A small service hatch in the back of an indoor robot swings upward on a steel pin, 3 mm in diameter and 40 long. Your part holds that pin to the fixed panel above the opening.

Take the pin's axis as datum; it runs level, across the robot. The panel's painted ABS face passes about 7 mm in front of it, leans about 24° from vertical and is slightly curved. Nothing may pierce the panel. The hatch has two knuckles on the pin, with 20.8 mm free between them. Its top edge lies 8 mm below the axis, and it opens by 141°, held by hand.

Hatch and lock weigh less than 0.15 kg. The pin must stay fixed in your part while the hatch turns on it. We build 60 robots a year, with one hinge in each.

The panel may not be drilled, so the hinge is bonded to it. Its back must then match a curved, leaning face, which sintering in PA12 gives without a tool. The back is cut to the panel's own curve with 0.1 mm left for adhesive, over roughly 20 x 27 mm. That is ample for a hatch that weighs 1.5 N.

The knuckle is 9 mm across and 20 wide, which leaves 0.4 mm to the hatch's knuckle on either side. The pin's hole is 3.1 mm, a close fit in which the pin is glued, so the hatch turns on the pin and not the pin in the hinge. The leaf rises 22 mm above the axis and tapers towards its top. It is filled and painted like the shells round it.

The model, in FreeCAD:

```python
"""Hatch hinge, drawn in the robot's place: z is up from the floor and y runs to the rear. The pin's axis lies along x, at y = 122 and z = 346."""

import math
import FreeCAD as App
import Part
from FreeCAD import Vector

FORMED_WALL = 3
BOND = 0.1
LAP_GAP = 0.6
PANEL_SUNK = FORMED_WALL + LAP_GAP
SKIRT = (
    (50, 0, 258, -193, 291, -116, 6.5, 2.8, 0.42),
    (70, 0, 257, -193, 290, -115, 6.5, 2.8, 0.42),
    (130, 0, 243, -187, 283, -108, 5.6, 3.2, 0.53),
    (200, 0, 202, -164, 250, -86, 4.2, 3.3, 0.56),
    (260, 0, 152, -133, 186, -50, 3, 2.7, 0.36),
    (320, 0, 125, -113, 132, -16, 2.4, 2.3, 0.12),
    (370, 0, 117, -105, 110, -3, 2.2, 2.2, 0.02),
    (408, 0, 113, -102, 102, 0, 2.2, 2.2, 0),
    (422, 0, 111, -100, 100, 0, 2.2, 2.2, 0),
)
HINGE_Y, HINGE_Z, KNUCKLE_D, KNUCKLE_W, HINGE_PIN = 122, 346, 9, 20, (3, 40)


def running(steps):
    """The running total of the steps, from 0."""
    run = [0]
    for step in steps:
        run.append(run[-1] + step)
    return run


def last_before(run, spot):
    """The index of the last total that is not past the spot."""
    return sum(1 for r in run if r <= spot) - 1


def row_at(rows, share):
    """The row at a share of the way up the outline, on a curve through the rows that never overshoots them."""
    steps = [math.hypot(b[0] - a[0], max(abs(v - u) for u, v in zip(a[2:4], b[2:4]))) for a, b in zip(rows, rows[1:])]
    rates = [[(v - u) / h for u, v in zip(a, b)] for a, b, h in zip(rows, rows[1:], steps)]
    slopes = [rates[0], *([2 * p * q / (p + q) if p * q > 0 else 0 for p, q in zip(a, b)] for a, b in zip(rates, rates[1:])), rates[-1]]
    run = running(steps)
    k = min(max(last_before(run, share * run[-1]), 0), len(steps) - 1)
    h, t = steps[k], (share * run[-1] - run[k]) / steps[k]
    return [(1 + 2 * t) * (1 - t) ** 2 * a + t * (1 - t) ** 2 * h * p + t * t * (3 - 2 * t) * b + t * t * (t - 1) * h * q for a, b, p, q in zip(rows[k], rows[k + 1], slopes[k], slopes[k + 1])]


def ring(row, count=16):
    """Evenly spaced points round a row, count to a side."""
    z, x, half, front, back, mid, n_front, n_back, taper = row
    fine = []
    for k in range(401):
        turn = -math.pi / 2 * math.cos(k * math.pi / 400)
        v, rear = math.sin(turn), turn > 0
        width = abs(math.cos(turn)) ** (2 / (n_back if rear else n_front)) * (1 - rear * taper * (math.hypot(v, 0.2) - 0.2))
        fine.append(complex(half * width, mid + v * (back - mid if rear else mid - front)))
    run = running(abs(b - a) for a, b in zip(fine, fine[1:]))
    side = []
    for k in range(count):
        s = run[-1] * (k + 0.5) / count
        i = last_before(run, s)
        side.append(fine[i] + (fine[i + 1] - fine[i]) * (s - run[i]) / (run[i + 1] - run[i]))
    return [Vector(x - p.real, p.imag, z) for p in side[::-1]] + [Vector(x + p.real, p.imag, z) for p in side]


def hoop(points):
    curve = Part.BSplineCurve()
    curve.interpolate(Points=points, PeriodicFlag=True, Parameters=[float(k) for k in range(len(points) + 1)])
    return Part.Wire([curve.toShape()])


def skin(rows, depth=0, count=22, levels=26):
    """The solid that lies depth under the outside of a body."""
    hoops = []
    for k in range(levels + 1):
        below, here, above = (ring(row_at(rows, (k + step) / levels), count) for step in (-0.3, 0, 0.3))
        normals = [(here[(i + 1) % len(here)] - here[i - 1]).cross(above[i] - below[i]).normalize() for i in range(len(here))]
        if k in (0, levels):
            normals = [Vector(n.x, n.y, 0) * (1 / (1 - n.z**2)) for n in normals]
        hoops.append(hoop([p - n * depth for p, n in zip(here, normals)]))
    return Part.makeLoft(hoops, True, False, False, 8)


axis_start = Vector(-KNUCKLE_W / 2, HINGE_Y, HINGE_Z)
along_x = Vector(1, 0, 0)

knuckle = Part.makeCylinder(KNUCKLE_D / 2, KNUCKLE_W, axis_start, along_x)
corners = [(0, -KNUCKLE_D / 2 + 1), (1, 3), (-10, 22), (-20, 22), (-20, -KNUCKLE_D / 2 + 1)]
points = [axis_start + Vector(0, y, z) for y, z in corners]
arm = Part.Face(Part.makePolygon(points + points[:1])).extrude(along_x * KNUCKLE_W)
pin_hole = Part.makeCylinder(HINGE_PIN[0] / 2 + BOND / 2, KNUCKLE_W + 2, axis_start - along_x, along_x)

hinge = knuckle.fuse(arm).removeSplitter().cut(pin_hole)
hinge = hinge.cut(skin(SKIRT, PANEL_SUNK - BOND))

result = hinge
Part.show(result)
```
